This is the shell of a robot arm's first joint; it also carries the second joint on its side.

- Datum: joint axis and seam plane, heights upward. The seam plane is the shoulder of the fixed foot, 90 mm across, over which the shell turns; the foot's boss rises 6.5 mm from it, through the shaft seal.
- Gear case: 81.96 mm across, standing on a floor at 6.5 mm. Twelve M3 threads on 76 mm, from 15° every 30°; two 4 mm dowels on 74 mm at 30° and 180°. Angles from the side branch.
- Shaft seal 50 × 60 × 5 mm below that floor.
- Cap: seat at 116.5 mm, O-ring in an 82 mm bore, four M2 screws on 86 mm at 45°.
- Second joint: axis square to the first at 65 mm height, mating face 50 mm out. Its flange is 79.96 mm across and enters 12 mm, with two 4 mm dowels on 73 mm at ±70° and six M4 radial threads, their axes 7 mm behind the mating face, at 50°, 90°, 130°, 230°, 270° and 310°, from the downward side.
- Peak torques: 82 N m first joint, 107 N m second.
- Wires pass between the joints. IP54. 300 a year.

Two hollow cylinders meeting at a right angle would waste most of a billet, so I sand cast the shell in A356 and machine only its seats. Die-casting tools would not pay at 300 a year.

The barrel is 90 mm across. Its wall is 4 mm at the turned seats, and the core swells between them to leave 3 mm. A 4 mm blend joins the branch to the barrel.

The floor is 6 mm thick, with the M3 heads sunk from below. Tightened to 2.5 kN each, twelve screws grip with 12 × 2.5 kN × 0.15 × 38 mm = 171 N m, twice the first joint's peak, so the dowels only locate.

The branch is 88 mm across and bored to 80 mm. It stops at ledges 7 mm wide that carry the dowels. Six countersunk holes take the radial screws, each seeing about 107 / (6 × 0.04) = 450 N. The middle stays open for the wires. Two shallow notches in the rim let a blade lift the cap.

CAD program (build123d, mm):

```python
"""Shoulder housing, of the first joint; its side branch takes the second."""

import math
from dataclasses import dataclass, replace
from build123d import *

UP = (Align.CENTER, Align.CENTER, Align.MIN)
CUT = Mode.SUBTRACT
PITCH = {2: 0.4, 2.5: 0.45, 3: 0.5, 4: 0.7, 5: 0.8, 6: 1, 8: 1.25, 10: 1.5, 12: 1.75, 16: 1.5, 20: 1.5}
CLEAR = {2: 2.2, 2.5: 2.9, 3: 3.4, 4: 4.5, 5: 5.5, 6: 6.6, 8: 9, 10: 11, 12: 13}
POINT = 140


def polar(radius, angle):
    return (radius * math.cos(math.radians(angle)), radius * math.sin(math.radians(angle)))


def circle_of(pcd, count, start=0):
    return [polar(pcd / 2, start + k * 360 / count) for k in range(count)]


def both(v):
    return (-v, v)


def facing(point, way):
    """A place at point whose z runs along way."""
    return Plane(point, x_dir=(0, 1, 0) if abs(way[0]) > 0.999 else (1, 0, 0) if way[0] == 0 else (0, 0, 1), z_dir=way).location


@dataclass
class Holes:
    """Like holes: their mouths, the way out of the metal, diameter and depth at full diameter."""
    mouths: list
    out: tuple
    d: float
    depth: float
    through: bool = False
    tap: float = 0  # length of thread
    ream: bool = False
    counterbore: tuple = None  # diameter, depth
    countersink: float = 0
    point: float = POINT
    fine: float = 0  # pitch, where it isn't the usual one

    @property
    def pitch(self):
        return self.fine or PITCH[self.d]

    @property
    def drill(self):
        return self.d - self.pitch if self.tap else self.d

    def seats(self, above=0):
        """Where a screw's head bears: in the counterbore, or so far above the mouth."""
        return [facing(m, self.out) * Pos(0, 0, above - (self.counterbore[1] if self.counterbore else 0)) for m in self.mouths]

    def threads(self):
        return [{"male": False, "d": self.d, "pitch": PITCH[self.d], "from": list(m), "to": list(Vector(m) - Vector(self.out) * self.tap)} for m in self.mouths]


def from_top(z, spots, d, depth, **kind):
    return Holes([(x, y, z) for x, y in spots], (0, 0, 1), d, depth, **kind)


def from_below(z, spots, d, depth, **kind):
    return Holes([(x, y, z) for x, y in spots], (0, 0, -1), d, depth, **kind)


def drill(*patterns):
    """Cuts hole patterns into the piece that is being built."""
    for h in patterns:
        r = h.drill / 2
        side = [(h.d / 2, 0)]
        if h.counterbore:
            side = [(h.counterbore[0] / 2, 0), (h.counterbore[0] / 2, -h.counterbore[1]), (h.d / 2, -h.counterbore[1])]
        if h.countersink:
            side = [(h.countersink / 2 + 0.5, 0.5), (h.d / 2, (h.d - h.countersink) / 2)]
        if h.through:
            side += [(h.d / 2, -h.depth), (0, -h.depth)]
        else:
            side += [(h.d / 2, -h.tap), (r, -h.tap)] * bool(h.tap) + [(r, -h.depth), (0, -h.depth - r / math.tan(math.radians(h.point / 2)))]
        tool = Solid.revolve(Face(Wire.make_polygon([(x, 0, z) for x, z in [(0, side[0][1]), *side]])), 360, Axis.Z)
        add([tool.moved(facing(m, h.out)) for m in h.mouths], mode=CUT)


def broken(profile):
    """(radius, z) corners of a turned profile that is given as (diameter, z) or (diameter, z, chamfer)."""
    points, out = [Vector(p[0] / 2, p[1]) for p in profile], []
    for k, p in enumerate(profile):
        here = points[k]
        near = (points[k - 1], points[(k + 1) % len(points)])
        out += [here + (n - here).normalized() * p[2] for n in near] if len(p) > 2 else [here]
    return [(p.X, p.Y) for p in out]


def section(profile):
    """The half section of a turned piece, to be revolved about Z."""
    return Face(Wire.make_polygon([(r, 0, z) for r, z in broken(profile)]))


def outline(points, plane=Plane.XY, radius=0):
    """A flat outline whose normal is its plane's; a corner (u, v, r) has a radius of its own."""
    if sum(a[0] * b[1] - a[1] * b[0] for a, b in zip(points, [*points[1:], points[0]])) < 0:
        points = points[::-1]
    face = Face(Wire.make_polygon([p[:2] for p in points]))
    for p in points:
        if r := p[2] if len(p) > 2 else radius:
            face = face.fillet_2d(r, [face.vertices().sort_by_distance((*p[:2], 0))[0]])
    return plane * face


def oblong(us, vs):
    return [(us[0], vs[0]), (us[1], vs[0]), (us[1], vs[1]), (us[0], vs[1])]


def block(xs, ys, zs, radius=0, mode=Mode.ADD):
    """Adds or cuts a block between the given faces, with rounded upright edges."""
    extrude(outline(oblong(xs, ys), Plane.XY.offset(zs[0]), radius), zs[1] - zs[0], dir=(0, 0, 1), mode=mode)


SUNK_HEAD = 8.96  # ISO 10642 M4


@dataclass
class JointSize:
    name: str
    d: float  # housing
    length: float  # seam to cap face
    rise: float  # seam to the branch's axis
    reach: float  # axis to the branch's face
    room: float  # cored room in the branch
    cable_hole: float
    roller: tuple  # crossed roller bearing: bore, rollers' circle, outside
    hub_pcd: float
    hub_m: float
    hub_screw: tuple  # length, and its head's seat below the seam
    bolts: int  # in the hub, and in the flexspline's boss
    dowel: tuple  # diameter, length
    case_bolts: int
    tube: tuple  # output tube: bore, outside
    gear: int  # strain wave size
    cup: tuple  # flexspline: boss diameter, boss height, bolt circle, free length
    spline: tuple  # circular spline: outside, width, bolt circle, screws
    spigot: tuple  # of the circular spline: diameter, length
    ball: tuple  # rotor bearings: bore, outside, width
    tail: tuple  # encoder bearing, on the output tube's end: bore, outside, width
    motor: tuple  # stator outside, stator bore, rotor bore, stack, end winding
    brake: tuple  # outside, length

    def __post_init__(self):
        self.bore = self.d - 2 * WALL
        self.branch_d = self.d - 2 * SEAM_EDGE
        self.boss_d = self.roller[0] + 8  # bears on the inner ring
        self.sleeve_d = self.boss_d + 2  # the oil seal runs on this
        self.seal_d = self.sleeve_d + 10
        self.flex_bore = self.tail[0] + self.tail[0] / 5
        self.teeth_d = self.gear * 2.54
        self.cup_d = self.motor[0] + 5
        self.cup_pcd = max(self.cup_d + 5.5, self.spline[0] + 4.5)
        self.register_d = self.cup_pcd - 5.5
        self.shield_d = self.bore - 2
        self.cam_bore = self.ball[0] - 1
        self.stub_d = self.ball[0] - 1.2  # the rotor shaft's end, for the encoder hub
        self.z_rim = self.length - CAP_T
        self.z_spline = Z_HUB + self.cup[3]
        self.z_gear = self.z_spline + self.spline[1]
        self.z_front = self.z_gear + 1.5
        self.z_flange = self.z_gear + 2
        self.z_register = self.z_flange + REGISTER
        self.z_stack = self.z_register + 0.5 + self.motor[4]
        self.z_stack_end = self.z_stack + self.motor[3]
        self.z_wound = self.z_stack_end + self.motor[4]
        self.z_rear = self.z_wound - 1
        self.z_spring = self.z_rear + self.ball[2]
        self.z_back = self.z_spring + SPRING_H + 1
        self.z_stub = self.z_back + BRAKE_HUB + BRAKE_FLOAT
        self.z_brake = self.z_back + self.brake[1]
        self.z_tail = self.z_brake + RING_TOP - MOTOR_RING[2] - 0.5 - self.tail[2]
        self.z_board = self.z_brake + READER_H
        self.branch = Pos(self.reach, 0, self.rise) * Rot(0, 90, 0)  # the branch's face


WALL, CAST_WALL = 4, 3  # at the turned seats, and as cast between them
SEAM, SEAM_EDGE, BLEND = 0.5, 1, 4
CAP_T = 3.5
PRY_W, PRY_DEPTH = 6, 0.8  # two notches in the rim take a blade that lifts the cap
Z_ROLLER = 6.5
Z_HUB = 19
Z_CASE = 21
CORE_STOCK = 2.5
DOWEL_FIT = 0.03
BRAKE_HUB = 3.5
BRAKE_FLOAT = 0.1
DOWEL_IN_FLOOR = 4
SPRING_H = 1.5
REGISTER = 3
RING_TOP = 4.5
READER_H = 10.3
MOTOR_RING = (25, 31, 2)
TUBE_WALL = 4
TUBE_SCREWS = 6
SOCKET_DEPTH = 12
SOCKET_LEDGE = 7
SOCKET_SCREW_Z = -7
SOCKET_SINK = 0.5
SOCKET_ANGLES, SOCKET_DOWEL_ANGLE = [side + a for side in (90, 270) for a in (-40, 0, 40)], 70
LARGE = JointSize("Large", d=90, length=120, rise=65, reach=50, room=80, cable_hole=18, roller=(40, 52, 65), hub_pcd=31, hub_m=4, hub_screw=(16, 4), bolts=8, dowel=(4, 10), case_bolts=12, tube=(13, 16), gear=20,
                  cup=(32, 4, 24, 21), spline=(70, 7.5, 62, 12), spigot=(54, 3), ball=(20, 32, 7), tail=(15, 21, 4), motor=(60, 43, 33, 16, 4.5), brake=(50, 11))


def placed(place, patterns):
    return [replace(h, mouths=[(place * Pos(m)).position for m in h.mouths], out=[round(v, 9) for v in (place * Pos(h.out)).position - place.position]) for h in patterns]


def plug_d(s):
    return s.branch_d - 2 * TUBE_WALL


def radial_holes(d, z, size, depth, angles=range(30, 360, 360 // TUBE_SCREWS), **kind):
    return [Holes([(*polar(d / 2, a), z)], (*polar(1, a), 0), size, depth, **kind) for a in angles]


def ledge_d(s):
    return plug_d(s) - 2 * SOCKET_LEDGE


def socket_dowel_spots(s):
    return [polar((plug_d(s) - SOCKET_LEDGE) / 2, a) for a in both(SOCKET_DOWEL_ANGLE)]


def socket_holes(s):
    """The dowels' holes, then each screw's."""
    return [from_top(-SOCKET_DEPTH, socket_dowel_spots(s), s.dowel[0] + DOWEL_FIT, DOWEL_IN_FLOOR + 0.7, ream=True),
            *radial_holes(s.branch_d, SOCKET_SCREW_Z, CLEAR[4], TUBE_WALL + 0.5, SOCKET_ANGLES, through=True, countersink=round(SUNK_HEAD + 2 * SOCKET_SINK, 2))]


def socket(s, place):
    """Bores the socket for the second joint's flange into the branch, and drills its holes."""
    d = plug_d(s)
    add(place * Solid.revolve(section([(0, -SOCKET_DEPTH), (d, -SOCKET_DEPTH), (d, -0.3), (d + 1.6, 0.5), (0, 0.5)]), 360, Axis.Z), mode=CUT)
    drill(*placed(place, socket_holes(s)))


def housing_skin(s):
    with BuildPart() as skin:
        with Locations((0, 0, SEAM)):
            Cylinder(s.d / 2, s.z_rim - SEAM, align=UP, rotation=(0, 0, 180))
        with BuildSketch(Plane(s.branch)):
            Circle(s.branch_d / 2)
        extrude(amount=-s.reach)
        fillet([e for e in skin.edges() if e.geom_type not in (GeomType.LINE, GeomType.CIRCLE)], BLEND)
    return skin.part


def socket_room(s, past=1):
    """The cored room in a branch that has a socket: it narrows to the ledges, and runs out at the branch's face."""
    ledge, cored = ledge_d(s) / 2, plug_d(s) / 2 - CORE_STOCK
    profile = [(0, -s.reach), (s.room / 2, -s.reach), (s.room / 2, -SOCKET_DEPTH - 11, 3), (ledge, -SOCKET_DEPTH - 5), (ledge, 1 - SOCKET_DEPTH), (cored, -1, 3), (cored, past), (0, past + 3)]
    return s.branch * Solid.revolve(outline(profile, Plane.XZ), 360, Axis.Z)


def housing_bore(s):
    """The turned inside, from the cap end to the seam."""
    return [(s.bore + 1, s.z_rim), (s.bore, s.z_rim - 1), (s.bore, Z_ROLLER), (s.seal_d, Z_ROLLER), (s.seal_d, SEAM + 0.5), (s.seal_d + 1, SEAM)]


def housing_waist(s):
    """The core swells between the seats of gear case and cap, and thins the wall."""
    cored, wide = s.bore - 2 * CORE_STOCK, s.d - 2 * CAST_WALL
    return [(cored, Z_CASE - 2), (wide, Z_CASE + 2), (wide, s.z_rim - 10), (cored, s.z_rim - 6)]


def case_spots(s):
    return circle_of(s.bore - 6, s.case_bolts, 180 / s.case_bolts)


def case_dowel_spots(s):
    """Two dowels key the gear case to the housing's floor, one way round only."""
    between = circle_of((s.bore + s.roller[2] + 1) / 2, s.case_bolts)
    return [between[k] for k in (1, s.case_bolts // 2)]


def cap_spots(s):
    return circle_of(s.d - WALL, 4, 45)


def housing_holes(s):
    floor = Z_ROLLER - SEAM
    return [from_below(SEAM, case_spots(s), CLEAR[3], floor, through=True, counterbore=(6, 3.1)), from_below(SEAM, case_dowel_spots(s), s.dowel[0] + DOWEL_FIT, floor, through=True, ream=True),
            from_top(s.z_rim, cap_spots(s), 2, 7.5, tap=6)]


def housing_barrel(s, room):
    skin, waist = housing_skin(s), housing_waist(s)
    with BuildPart() as barrel:
        add(skin)
        revolve(section([(0, s.z_rim), *housing_bore(s), (0, SEAM)]).rotate(Axis.Z, 180), Axis.Z, mode=CUT)
        revolve(section([(s.branch_d, SEAM), (s.d + 2, SEAM), (s.d + 2, SEAM + SEAM_EDGE + 1)]).rotate(Axis.Z, 180), Axis.Z, mode=CUT)
        revolve(section([(0, waist[0][1]), *waist, (0, waist[-1][1])]).rotate(Axis.Z, 180), Axis.Z, mode=CUT)
        add(room, mode=CUT)
        block(both(PRY_W / 2), both(s.d), (s.z_rim - PRY_DEPTH, s.z_rim), mode=CUT)
        drill(*housing_holes(s))
    return barrel.part


s = LARGE

barrel = housing_barrel(s, socket_room(s))
with BuildPart() as housing:
    add(barrel)
    socket(s, s.branch)

result = housing.part
```
